- Job: keep jets of wash water out of a motor's terminal box.
- The lid has a recess 92 × 55 mm with 2.5 mm corners, 1.5 mm deep. The lip round it comes down on the box's flat rim.
- Box mouth: 85 × 48 mm, with a post in each corner, rounded to a 6.2 mm radius about its screw.
- Screws: four M4 at 78.5 × 40 mm, on the same centre. They run through the lid from outside, in holes that widen to 6.4 mm at the recess.
- Six short ribs on the lid enter the mouth, 0.6 mm from its walls.
- Opened by fitters for wiring; 5,000 a year and spares.

Here the screws stand inside the sealed area's border, so the gasket must seal round each hole as well as round the mouth. Its inner edge therefore follows the mouth and its posts. That leaves 3.35 mm of rubber along the sides and about 4 mm between each 4.5 mm hole and the inside of the box. Of those 4 mm the lid presses only 3, because its own holes are wider.

It is cut from 2 mm nitrile sheet with a steel-rule die. The recess is 1.5 mm deep, so the sheet is pressed by a quarter when the lip meets the rim, however hard the fitter tightens the screws. The outline is 91.7 by 54.7 mm, 0.15 mm short of the recess on each side, so it lies flat. Held to the line of the mouth, it also clears the lid's ribs by 0.6 mm until it is pressed. Then its 3.35 mm sides spread to 3.35 × 2 / 1.5 = 4.5 mm, about 1 mm into the mouth, and touch the ribs. These are less than 3 mm wide there, so the rubber gives way beside them and the lid still closes.

The model, in FreeCAD:

```python
"""Lid gasket."""

import math
import FreeCAD as App
import Part
from FreeCAD import Vector

BOX_FRONT = 7
BOX_REAR = 64
BOX_HALF = 47
BOX_CORNER = 3.5
BOX_WALL = 4.5
GASKET_T = 2
GASKET_LIP = 1
CASING_THREAD = 4
LID_SCREW_PITCH = (78.5, 40)
LID_POST_R = 6.2  # corner posts of box and lid, which squeeze the gasket 3 wide round each screw hole
CLEARANCE = {2.5: 2.9, 3: 3.4, 4: 4.5, 5: 5.5, 8: 9}


def corners(width, height, y=0):
    return [(sx * width / 2, y + sy * height / 2) for sx, sy in ((1, 1), (-1, 1), (-1, -1), (1, -1))]


def upright_edges(shape):
    return [e for e in shape.Edges if e.BoundBox.ZLength > GASKET_T / 2]


def rounded(width, height, radius, x=0, y=0):
    plate = Part.makeBox(width, height, GASKET_T, Vector(x - width / 2, y - height / 2, 0))
    return plate.makeFillet(radius, upright_edges(plate))


LID_HOLES = corners(*LID_SCREW_PITCH)
MOUTH_X, MOUTH_Y = BOX_HALF - BOX_WALL, (BOX_REAR - BOX_FRONT) / 2 - BOX_WALL


def box_mouth():
    """The opening of the terminal box and of its lid: four screw posts fill the corners."""
    mouth = Part.makeBox(2 * MOUTH_X, 2 * MOUTH_Y, GASKET_T, Vector(-MOUTH_X, -MOUTH_Y, 0))
    for x, y in LID_HOLES:
        mouth = mouth.cut(rounded(4 * LID_POST_R, 4 * LID_POST_R, LID_POST_R,
                                  x + math.copysign(LID_POST_R, x), y + math.copysign(LID_POST_R, y)))
    edges = [e for e in upright_edges(mouth)
             if abs(e.CenterOfMass.x) > MOUTH_X - 0.1 or abs(e.CenterOfMass.y) > MOUTH_Y - 0.1]
    return mouth.makeFillet(2, edges)


def lid_outline(inset=0.0):
    return rounded(2 * (BOX_HALF - inset), BOX_REAR - BOX_FRONT - 2 * inset, BOX_CORNER - inset)


gasket = lid_outline(GASKET_LIP + 0.15).cut(box_mouth())
for x, y in LID_HOLES:
    gasket = gasket.cut(Part.makeCylinder(CLEARANCE[CASING_THREAD] / 2, GASKET_T, Vector(x, y, 0)))

result = gasket
Part.show(result)
```
